On the shaft of a small servo motor, this pinion drives the first wheel of the gear train at up to 13,100 rpm, with 12 mN m at stall, in grease. The wheel has 56 teeth of module 0.4 and 20°, shifted by -0.4, and turns 13.6 mm from the shaft at 3.4 to 5.4 mm above the motor's face; the ratio is to be 4.67:1. The shaft is 2 mm, with a knurl of 2.04 mm that ends 5.7 mm above the face. Motor and pinion enter the gear room together through a bore that narrows to 6.3 mm, and 15,000 are needed a year.

56 / 4.67 gives 12 teeth. At 20° so small a pinion is undercut unless it is shifted by about 0.3. I use +0.4, which also cancels the wheel's -0.4, so the centre distance stays at 0.4 × 68 / 2 = 13.6 mm. The tips come to 5.92 mm and pass the bore.

At stall the teeth carry 12 mN m / 2.4 mm = 5 N. Free-cutting brass is ample for that. The pinion is turned and reamed from bar, then hobbed.

The face is 2.6 mm, 0.3 mm more than the wheel on each side, so the height to which it is pressed isn't critical. The 2 mm bore grips the knurl, and 1.06 mm of brass is left between bore and tooth roots. The teeth have 0.15 mm chamfers at both ends, the bore only at the end toward the motor, which goes onto the shaft first.

The part in CadQuery (millimetres):

```python
"""Motor pinion. z = 0 is its outer end, level with the end of the shaft, 5.7 mm above the motor's face; z runs toward the motor."""

import math
import cadquery as cq

PRESSURE_ANGLE = 20
MOST_TIP_SHIFT = 0.45  # tips are turned no higher, so that they keep their land
MOTOR_PINION = (0.4, 12, 0.4, 0.04)
FIRST_FACE = 2
GEAR_GAP = 0.3  # the pinion reaches this far past the wheel on each side
MOTOR_PINION_FACE = FIRST_FACE + 2 * GEAR_GAP
GEAR_CHAMFER = 0.15
MOTOR_SHAFT_D = 2


def tan(degrees):
    return math.tan(math.radians(degrees))


def turned(*corners):
    """A half section through (diameter, height) corners, revolved about z."""
    section = cq.Workplane("XZ").polyline([(d / 2, z) for d, z in corners]).close()
    return section.revolve(360, (0, 0), (0, 1))


def tip_d(gear):
    module, count, shift, _ = gear
    return module * (count + 2 + 2 * min(shift, MOST_TIP_SHIFT))


def tooth_gap(gear, face):
    """One gap of an involute spur gear, centred on +x; its root lies inside the base circle."""
    module, count, shift, backlash = gear
    pitch = module * count / 2
    base = pitch * math.cos(math.radians(PRESSURE_ANGLE))
    root, past_tip = pitch - module * (1.25 - shift), tip_d(gear) / 2 + 0.1 * module

    def involute(r):
        angle = math.acos(min(base / r, 1))
        return math.tan(angle) - angle

    def point(r, side):
        half_tooth = (module * (math.pi / 2 + 2 * shift * tan(PRESSURE_ANGLE)) - backlash) / (2 * pitch) + involute(pitch) - involute(r)
        angle = side * (math.pi / count - half_tooth)
        return r * math.cos(angle), r * math.sin(angle)

    flank = [base + (past_tip - base) * (k / 4) ** 1.5 for k in range(5)]
    return (
        cq.Workplane("XY")
        .moveTo(*point(root, -1))
        .lineTo(*point(base, -1))
        .spline([point(r, -1) for r in flank[1:]], includeCurrent=True)
        .threePointArc((past_tip, 0), point(past_tip, 1))
        .spline([point(r, 1) for r in reversed(flank[:-1])], includeCurrent=True)
        .lineTo(*point(root, 1))
        .threePointArc((root, 0), point(root, -1))
        .close()
        .extrude(face)
    )


gear = MOTOR_PINION
face = MOTOR_PINION_FACE
bore = MOTOR_SHAFT_D

tip, c = tip_d(gear), GEAR_CHAMFER
part = turned((bore, 0), (tip - 2 * c, 0), (tip, c), (tip, face - c), (tip - 2 * c, face), (bore + 2 * c, face), (bore, face - c))

# a tooth, not a gap, lies on +x
count = gear[1]
gap = tooth_gap(gear, face)
for k in range(count):
    part = part.cut(gap.rotate((0, 0, 0), (0, 0, 1), (k + 0.5) * 360 / count))

result = part
```
